A layshaft in a drum motor takes torque from a gear at one end and passes it to a ring gear at the other. Distances are from the gear end.

- 0–18 mm: gear with 18 mm bore and 6 x 6 x 14 mm key, pressed on out of sight inside the housing.
- 24–36 mm: ball bearing, 20 mm bore, fitted from the gear end and kept by a circlip.
- 65–85 mm: needle bearing without inner ring. Its needles, at 68–82 mm, roll on the layshaft at 28 mm diameter. It is fitted from the ring-gear end.
- 96–120 mm: ring gear, 69 straight internal teeth, module 1.5, 20 degrees, shift 0.5, centres 40.5 mm. A turning flange follows at 120.5 mm.
- Speed 209 rpm in, 45.5 rpm at the ring gear; tangential tooth force 2,940 N, about triple at starting.
- Load tilts the overhung teeth by 0.045 mm across their face.
- Runs in gear oil.
- 600 a year.

Teeth and needles both run directly on this part, so it is 16MnCr5, turned, hobbed and case hardened, with the seats and the needles' race ground.

The speeds ask for 69 × 45.5 / 209 = 15 teeth. Their tips measure 26.7 mm, so the needle bearing slides over them. Each flank is relieved by 0.045 mm toward the bearing to match the tilt.

Behind the teeth the shaft narrows to 19.94 mm, just under their root, so the hob runs out freely. This neck is the weakest section: 2,940 N / cos 20° × 15 mm = 47 N m, and 47,000 / 778 mm³ = 60 MPa in bending. The torque, 2,940 N × 11.25 mm = 33 N m, adds 33,000 / 1,556 mm³ = 21 MPa in shear. Together they make √(60² + 3 × 21²) = 70 MPa, about triple at starting.

From the gear end the seats step up from 18 to 20 mm, so the ball bearing passes the gear's seat. A 25 mm shoulder and a circlip groove hold it. The first 4 mm are a loose pilot that finds the hidden gear before the 18.025 mm seat starts to press.

The part in CadQuery (millimetres):

```python
"""Second pinion, along z: its gear end is at z = 39, its toothed end at z = 158."""

from math import acos, cos, degrees, hypot, pi, radians, sin, tan
import cadquery as cq

PRESS, BEARING_FIT = 0.025, 0.01  # interference of a ground shaft in a hub, and in a bearing (k5)
CLIP_PLAY = 0.15
CENTRE_HOLE = (3.5, 3)  # mouth and depth
PINION_BEARING = (20, 42, 12)
NEEDLE_BEARING = (28, 42, 20)
GEAR_KEY = (14, 6, 6, 3.5, 2.8)
SHAFT_CLIP = (19, 1.3, 1.2)
FACE = 400
GEAR_WEB = 16
REGISTER_L = 3
SECOND_PINION = (1.5, 15, 0.5)
BACKLASH = 0.06
PINION_ADDENDUM = 0.9
PINION_TAPER = 0.045
GEAR_W = 18
GEAR_BORE = 18
GEAR_PILOT = 4
PINION_TEETH_L = 23
CORE_X = 22
GEAR_Z = 39
PINION_Z = 63


def polar(r, angle):
    return r * cos(radians(angle)), r * sin(radians(angle))


def contour(*corners):
    """Half section (radius, z) from corners (diameter, z), listed up the outside and down the bore; a third size chamfers the corner."""
    points, out = [cq.Vector(c[0] / 2, c[1]) for c in corners], []
    for k, (corner, p) in enumerate(zip(corners, points)):
        near = (points[k - 1], points[(k + 1) % len(points)])
        out += [p + (q - p).normalized() * corner[2] for q in near] if len(corner) > 2 else [p]
    return [(p.x, p.y) for p in out]


def centred(*corners):
    """The contour of a shaft that is ground between centres."""
    (d, depth), z0, z1 = CENTRE_HOLE, corners[0][1], corners[-1][1]
    return contour((0, z0 + depth), (d, z0), *corners, (d, z1), (0, z1 - depth))


def groove(inner, outer, z, width):
    return cq.Workplane("XY", origin=(0, 0, z)).circle(outer / 2).circle(inner / 2).extrude(width)


def pitch_r(gear, addendum=0):
    module, teeth, shift = gear
    return module * (teeth / 2 + shift + addendum)


def toothing(gear, z, tip=1, root=1.25, backlash=BACKLASH):
    """Involute teeth, 20 degrees, one of them on +x. With a longer tip and a shorter root it is a ring gear's opening."""
    module, teeth, shift = gear
    alpha = radians(20)
    base = module * teeth / 2 * cos(alpha)
    start = hypot(base, module * (teeth / 2 * sin(alpha) - (1 - shift) / sin(alpha))) if root > 1 else pitch_r(gear, -root)

    def half(r):
        turn = acos(base / r)
        return degrees((pi / 2 + 2 * shift * tan(alpha) - backlash) / teeth + tan(alpha) - alpha - tan(turn) + turn)

    radii = [start + (pitch_r(gear, tip) - start) * k / 3 for k in range(4)]
    outline = cq.Workplane("XY", origin=(0, 0, z)).moveTo(*polar(start, -half(start)))
    for k in range(teeth):
        at, step = 360 * k / teeth, 360 / teeth
        rising, falling = ([polar(r, at + side * half(r)) for r in radii] for side in (-1, 1))
        outline = (
            outline.spline(rising[1:], includeCurrent=True)
            .threePointArc(polar(radii[-1], at), falling[-1])
            .spline(falling[-2::-1], includeCurrent=True)
            .threePointArc(polar(pitch_r(gear, -root), at + step / 2), polar(start, at + step - half(start)))
        )
    return outline.close().val()


def relieved(gear, taper):
    """The teeth where the hob has sunk far enough to take the taper off each flank."""
    module, teeth, shift = gear
    return module, teeth, shift - taper / sin(radians(20)) / module


def tapered_gaps(gear, z, width, taper):
    ends = [toothing(relieved(gear, taper), z, tip=1.05), toothing(gear, z + width, tip=1.05)]
    teeth = cq.Workplane(obj=cq.Solid.makeLoft(ends, True))
    return cq.Workplane("XY", origin=(0, 0, z)).circle(pitch_r(gear, 2)).extrude(width).cut(teeth)


def key_seat(key, d, z):
    """The round-ended keyway of a shaft, on +x."""
    place = cq.Plane((d / 2 - key[3], 0, z), (0, 0, 1), (1, 0, 0))
    return cq.Workplane(place).slot2D(key[0], key[1]).extrude(key[2])


PINION_END = FACE / 2 - GEAR_WEB - REGISTER_L - 1 - CORE_X
PINION_TIP = 2 * pitch_r(SECOND_PINION, PINION_ADDENDUM)
PINION_JOURNAL, PINION_SHOULDER, PINION_TEETH_Z = PINION_BEARING[0] + BEARING_FIT, 25, PINION_END - PINION_TEETH_L
CLIP_Z, SPACER_Z = PINION_Z - CLIP_PLAY - SHAFT_CLIP[1], PINION_Z + PINION_BEARING[2]
PINION_ROOT = 2 * pitch_r(relieved(SECOND_PINION, PINION_TAPER), -1.25) - 0.05
HOB_ROOM = [(NEEDLE_BEARING[0], PINION_TEETH_Z - 13.5), (PINION_ROOT + 2.4, PINION_TEETH_Z - 8), (PINION_ROOT, PINION_TEETH_Z - 3.5), (PINION_ROOT, PINION_TEETH_Z)]
PINION_SHAFT = centred((GEAR_BORE - 0.1, GEAR_Z, 0.5), (GEAR_BORE - 0.1, GEAR_Z + GEAR_PILOT - 0.5), (GEAR_BORE + PRESS, GEAR_Z + GEAR_PILOT), (GEAR_BORE + PRESS, GEAR_Z + GEAR_W),
                       (PINION_JOURNAL, GEAR_Z + GEAR_W, 0.3), (PINION_JOURNAL, SPACER_Z), (PINION_SHOULDER, SPACER_Z), (NEEDLE_BEARING[0], SPACER_Z + 4),
                       *HOB_ROOM, (PINION_TIP, PINION_TEETH_Z, 0.5), (PINION_TIP, PINION_END, 0.5))

result = (
    cq.Workplane("XZ")
    .polyline(PINION_SHAFT)
    .close()
    .revolve(360, (0, 0, 0), (0, 1, 0))
    .cut(tapered_gaps(SECOND_PINION, PINION_TEETH_Z, PINION_TEETH_L, PINION_TAPER))
    .cut(key_seat(GEAR_KEY, GEAR_BORE, GEAR_Z + GEAR_W / 2))
    .cut(groove(SHAFT_CLIP[0], PINION_SHOULDER, CLIP_Z, SHAFT_CLIP[1]))
)
```
